Operators turn a small three-way gas valve by hand and must see at a glance which way it points: gas, shut or vent, a quarter turn apart.

Datum: the stem's axis and the top of the valve's neck. The stem is 4.96 across and ends 10 above the neck. It has a flat 2.0 from the axis, starting 0.3 above the neck, on the side away from where the valve opens. The neck is 14 across, with an M10 x 1 threaded bore round the stem. Its top is cut down by 3 everywhere except a segment that begins 4 from the axis, on the side opposite the flat in the shut position. That segment must limit travel to 90 degrees each way. A 17 mm hexagon nut fills the space just below the cut.

Turning takes about 0.3 N m with gloved fingers. The part must come off for repacking the valve. It gets wiped with isopropanol. We need 300 yearly, and no moulds.

Pointer, grip and stop are one piece of 6061, milled and anodised black, so no joint can slip between what the hand turns and what the stop limits.

The blade has a nose 17 long that narrows to 2.5 and a tail 33 long for the fingers. At the tail's end, 0.3 N m takes 9 N. A flow arrow, sunk 0.3 into the face, points where the valve opens.

Under the 16 mm hub is a dog 8 wide and 3 high. Its sides lie 4 from the axis, the same as the neck's segment, so it meets the segment squarely after exactly a quarter turn either way. Hub and dog run 0.3 clear of the neck and of its cut.

The blind 5 mm bore takes the stem. An M3 set screw through the hub bears on the flat, which fixes the pointer's direction and lets the lever come off.

The part in OpenSCAD (millimetres):

```openscad
/* Lever, on the stem's axis. z = 0 lies 17 below the top of the valve's neck; the nose points to +y. */

$fn = 96;
eps = 0.01;

NECK_STEP = 14;
NECK_TOP = 17;
BALL_STEM_BORE = 5;
BALL_STEM_TOP = 27;
DOG_W = 8;  // the dog under the lever's hub meets the step in the neck
LEVER_GAP = 0.3;
DOG_Z = NECK_STEP + LEVER_GAP;
LEVER_HUB_D = 16;
LEVER_Z = NECK_TOP + LEVER_GAP;
LEVER_BLADE_Z = 25;
LEVER_TOP = 35;
LEVER_SCREW_Z = 21;
LEVER_TIP = 17;
LEVER_TAIL = 33;
LEVER_W = 14;
LEVER_TAIL_W = 10;
LEVER_TAIL_T = 7;
LEVER_NOSE_W = 2.5;
LEVER_WAIST_Y = 3;
LEVER_WAIST_R = 10;
LEVER_EDGE = 1;
LEVER_CONE_D = 12;
LEVER_CONE_Z = 33;
// halves of the flow arrow sunk in its face
ARROW_HEAD = [[0, 6.5], [3, 5.5], [0, 14.5]];
ARROW_TAIL = [[0, -29], [2.2, -30], [2.2, -22], [0, -20]];
ARROW_DEPTH = 0.3;
ARROW_CORNER = 0.9;  // the cutter's radius

// The arc of radius r that rounds corner p between its neighbours a and b.
function corner(a, p, b, r) =
    let (
        u = (a - p) / norm(a - p),
        v = (b - p) / norm(b - p),
        half = acos(u * v) / 2,
        centre = p + (u + v) / norm(u + v) * r / sin(half),
        start = p + u * r / tan(half) - centre,
        from = atan2(start.y, start.x),
        turn = sign(cross(p - a, b - p)) * (180 - 2 * half),
        n = ceil($fn * abs(turn) / 360)
    )
    [for (i = [0:n]) centre + r * [cos(from + turn * i / n), sin(from + turn * i / n)]];

module rounded_polygon(points, r) {
    n = len(points);
    polygon([
        for (i = [0:n - 1])
            each corner(points[(i + n - 1) % n], points[i], points[(i + 1) % n], r)
    ]);
}

module lever_blade() {
    tail = [LEVER_TAIL_W / 2, -LEVER_TAIL];
    waist = [LEVER_W / 2, LEVER_WAIST_Y];
    nose = [LEVER_NOSE_W / 2, LEVER_TIP];
    half = concat([tail], corner(tail, waist, nose, LEVER_WAIST_R), [nose]);
    polygon(concat(half, [for (i = [len(half) - 1:-1:0]) [-half[i].x, half[i].y]]));
}

module lever_dog() {
    intersection() {
        union() {
            circle(d = DOG_W);
            translate([-DOG_W / 2, -LEVER_HUB_D])
                square([DOG_W, LEVER_HUB_D]);
        }
        circle(d = LEVER_HUB_D);
    }
}

module lever_arrow() {
    for (half = [ARROW_HEAD, ARROW_TAIL])
        rounded_polygon(
            concat(half, [for (i = [len(half) - 2:-1:1]) [-half[i].x, half[i].y]]),
            ARROW_CORNER
        );
}

module chamfered_blade() {
    height = LEVER_TOP - LEVER_BLADE_Z;
    translate([0, 0, LEVER_BLADE_Z])
        hull() {
            linear_extrude(height - LEVER_EDGE)
                lever_blade();
            linear_extrude(height)
                offset(delta = -LEVER_EDGE)
                    lever_blade();
        }
}

// The slope under the tail, run on past its end.
module underside() {
    run = LEVER_TAIL - LEVER_HUB_D / 2;
    rise = LEVER_TOP - LEVER_TAIL_T - LEVER_BLADE_Z;
    rotate([90, 0, 90])
        linear_extrude(2 * LEVER_W, center = true)
            polygon([
                [-LEVER_HUB_D / 2, LEVER_BLADE_Z],
                [-LEVER_HUB_D / 2 - 2 * run, LEVER_BLADE_Z + 2 * rise],
                [-LEVER_HUB_D / 2 - 2 * run, LEVER_BLADE_Z - 1],
                [-LEVER_HUB_D / 2, LEVER_BLADE_Z - 1]
            ]);
}

module hub() {
    rotate_extrude()
        polygon([
            [0, LEVER_Z],
            [LEVER_HUB_D / 2, LEVER_Z],
            [LEVER_HUB_D / 2, LEVER_BLADE_Z],
            [LEVER_CONE_D / 2, LEVER_CONE_Z],
            [0, LEVER_CONE_Z]
        ]);
}

module lever() {
    difference() {
        union() {
            difference() {
                chamfered_blade();
                underside();
            }
            hub();
            translate([0, 0, DOG_Z])
                linear_extrude(LEVER_Z - DOG_Z + eps)
                    lever_dog();
        }
        translate([0, 0, LEVER_TOP - ARROW_DEPTH])
            linear_extrude(ARROW_DEPTH + eps)
                lever_arrow();
        translate([0, 0, DOG_Z - eps])
            cylinder(d = BALL_STEM_BORE, h = BALL_STEM_TOP - DOG_Z + eps);
        translate([0, -LEVER_HUB_D / 2 - eps, LEVER_SCREW_Z])
            rotate([-90, 0, 0])
                cylinder(d = 3, h = LEVER_HUB_D / 2 + eps);
    }
}

lever();
```
